One 40 mm fan on a printer's head must cool two things, and this part shares out its air: about two thirds to a finned heat sink, the rest to the fresh print at the nozzle. From the fan's axis and outlet face, the sink's front is 15 mm behind, 25 mm wide, with fins from 7.5 mm below to 13.5 mm above the axis that leave 208 mm² open; the nozzle's tip is 25 mm behind and 29 mm below; and a sheet floor lies 21.5 mm below and ends 7 mm behind the outlet. The heater block, at up to 260 °C, starts 17 mm behind and 12 mm below the axis, reaches down to 23.5 mm below it, and must not catch the draught. The fan's four screws, on a 32 mm square, come through it from the front and should hold this part as well; 3,000 a year are needed.

Two air paths, four screw bosses and a heat shield in one thin piece call for moulding, and at hand size and 3,000 a year a plain two-plate mould pays. I choose PA6-GF30 for its stiffness when warm, with 1.6 mm walls.

A plenum 7.4 mm deep inside collects the air. From it a snout, 25 x 19.7 mm inside, runs to 0.3 mm before the fins. Below, a chute 24 mm wide has a roof that slopes at 35 degrees and points at the nozzle's tip. Over the floor's end it leaves about 100 mm², half of what the fins leave open, which sets the two-to-one share.

The chute's roof also stands between the draught and the upper three quarters of the block's front. It ends 3 mm from the block, so its temperature must be tested. The roof's line, carried on, meets the block's front 23.4 mm below the axis, only 0.1 mm above the lower edge. The air spreads as it leaves, so it will brush that edge, and the part doesn't keep the draught wholly off the block. The block must therefore get a silicone sock, 1 mm thick and made for more than 260 °C, which takes the draught in its place and leaves 2 mm to the roof's end. Whether the block still holds 260 °C with the fan running must be tested too.

The walls have 1 degree of draft. The underside is left open, since the sheet closes it, and leans 3 degrees so that the mould's halves can shut on each other without a slide. Pilot holes of 2.5 mm take tapping screws through the fan.

CAD program (CadQuery, mm):

```python
"""Fan duct. The fan's outlet lies on z = 0, and y is up. The snout leads two thirds of the air through the fins, the chute the rest to the print, and the wall between shields the upper three quarters of the block's front."""

import math
import cadquery as cq

THIN = 1.5
FAN = 40
FAN_HOLES = 32
DRAFT = 1
NOZZLE_Z = 206.5
NOZZLE_CONE = 2
NOZZLE_HEX = 3
NOZZLE_THREAD = 7.5
BREAK_Z = NOZZLE_Z + NOZZLE_CONE + NOZZLE_HEX + NOZZLE_THREAD
BREAK_LOW = 5
BREAK_NECK = 3
BREAK_COLLAR = (7, 1)
BREAK_SEAT = BREAK_LOW + BREAK_NECK + BREAK_COLLAR[1]
SINK_Z = BREAK_Z + BREAK_SEAT
SINK_W = 25
SINK_D = 20
FINS = 5
FIN_PITCH = 4.2
FAN_Z = 235.5
FAN_Y = 25
SHROUD_Z = 212.5
DUCT_L, DUCT_WALL, DUCT_BOSS, DUCT_GAP, DUCT_PILOT = 9, 1.6, 6, 0.3, 2.5
DUCT_R, DUCT_CORNER, SHUT_OFF = DUCT_WALL / 2, 1.5, 3  # between its walls; in the plenum's corners; the lean of its open underside, where the mould's halves meet
CHUTE_W, CHUTE_L, CHUTE, LEDGE = 24, 14, 35, (4, 7)  # the chute's roof points at the nozzle's tip, and leaves a slot of 100 mm2 over the end of the sheet floor


def block(u0, u1, v0, v1, r, length):
    """A drafted block on z = 0 with rounded corners."""
    face = cq.Sketch().rect(u1 - u0, v1 - v0).vertices().fillet(r)
    return cq.Workplane("XY", origin=((u0 + u1) / 2, (v0 + v1) / 2, 0)).placeSketch(face).extrude(length, taper=DRAFT)


def outline(corners, z):
    """A polygon at height z; a third number rounds that corner."""
    ends = []
    for before, corner, after in zip(corners[-1:] + corners[:-1], corners, corners[1:] + corners[:1]):
        p = cq.Vector(*corner[:2])
        ends.append([p + (cq.Vector(*q[:2]) - p).normalized() * corner[2] for q in (before, after)])
    plan = cq.Workplane("XY", origin=(0, 0, z)).moveTo(ends[-1][1].x, ends[-1][1].y)
    for start, end in ends:
        plan = plan.lineTo(start.x, start.y).tangentArcPoint((end.x, end.y), relative=False)
    return plan.close().val()


def round_foot(body):
    """Rounds the foot of the snout, where it leaves the middle one of the three levels."""
    level = body.faces("|Z").faces(">Z[-2]").val()
    return body.newObject(level.innerWires()[0].Edges()).fillet(DUCT_R)


DUCT_LOW = SHROUD_Z + THIN + 0.2 - FAN_Z  # it lies just over the sheet floor
SNOUT, SNOUT_L = (SINK_Z + 1 - FAN_Z, SINK_Z + FINS * FIN_PITCH - DUCT_GAP - FAN_Z), FAN_Y - SINK_D / 2 - DUCT_GAP  # its window, from the fan's axis, and its end
DUCT_UNDERSIDE = cq.Plane((0, DUCT_LOW, 0), (1, 0, 0), (0, 1, -math.tan(math.radians(SHUT_OFF))))


def chute(wall):
    """The chute's room, or with a wall its outside; it runs on below the duct."""
    slope, half = math.tan(math.radians(CHUTE)), CHUTE_W / 2 + wall
    low = DUCT_LOW - CHUTE_L
    roof = cq.Workplane(
        cq.Plane((0, NOZZLE_Z - FAN_Z + FAN_Y * slope, 0), (1, 0, 0), (0, -1, -slope))
    ).workplane(offset=-wall)
    return (
        cq.Workplane("XY", origin=(0, low / 2, 0))
        .rect(2 * half, -low)
        .extrude(CHUTE_L, taper=DRAFT)
        .cut(roof.rect(4 * FAN, 4 * FAN).extrude(-2 * FAN))
        .faces(cq.selectors.ParallelDirSelector(roof.plane.zDir))
        .edges("not |X")
        .fillet(DUCT_R + wall)
    )


def plenum(z):
    """The plenum's outline at height z, drawn in by the draft."""
    lean = z * math.tan(math.radians(DRAFT))
    inner, boss = FAN / 2 - DUCT_WALL - lean, (FAN_HOLES - DUCT_BOSS) / 2 - lean
    corner = DUCT_CORNER - lean
    quarter = [(inner, boss, corner), (boss, boss, DUCT_BOSS / 2 + lean), (boss, inner, corner)]
    half = quarter + [(-u, v, r) for u, v, r in quarter[::-1]]
    return outline(half + [(-u, -v, r) for u, v, r in half], z)


def duct_hollow():
    """The plenum behind the fan and its two ways out."""
    deep = DUCT_L - DUCT_WALL
    hollow = cq.Workplane(obj=cq.Solid.makeLoft([plenum(0), plenum(deep)], True))
    hollow = hollow.faces(">Z").edges().fillet(DUCT_R)
    hollow = hollow.union(block(-SINK_W / 2, SINK_W / 2, *SNOUT, 1, SNOUT_L))
    return round_foot(hollow).union(chute(0))


w, side = FAN / 2, SINK_W / 2 + DUCT_WALL
duct = block(-w, w, DUCT_LOW, w, 3.4, DUCT_L).faces(">Z").edges().fillet(DUCT_R + DUCT_WALL)
duct = duct.union(block(-side, side, SNOUT[0] - DUCT_WALL, SNOUT[1] + DUCT_WALL, 1 + DUCT_WALL, SNOUT_L))
duct = round_foot(duct).union(chute(DUCT_WALL))
duct = duct.cut(duct_hollow())
duct = duct.cut(cq.Workplane(DUCT_UNDERSIDE).rect(4 * FAN, 4 * FAN).extrude(-2 * FAN))

# the holes for the fan's screws
duct = (
    duct.faces("<Z")
    .workplane(origin=(0, 0, 0))
    .rarray(FAN_HOLES, FAN_HOLES, 2, 2)
    .cskHole(DUCT_PILOT, DUCT_PILOT + 1, 90)
)

# two ledges close the sides of the gap between fan and sheet floor
ledges = (
    cq.Workplane("XY")
    .pushPoints([(s * (CHUTE_W + LEDGE[0]) / 2, (DUCT_LOW - w) / 2) for s in (-1, 1)])
    .rect(LEDGE[0], -w - DUCT_LOW)
    .extrude(-LEDGE[1], taper=DRAFT)
)

result = duct.union(ledges)
```
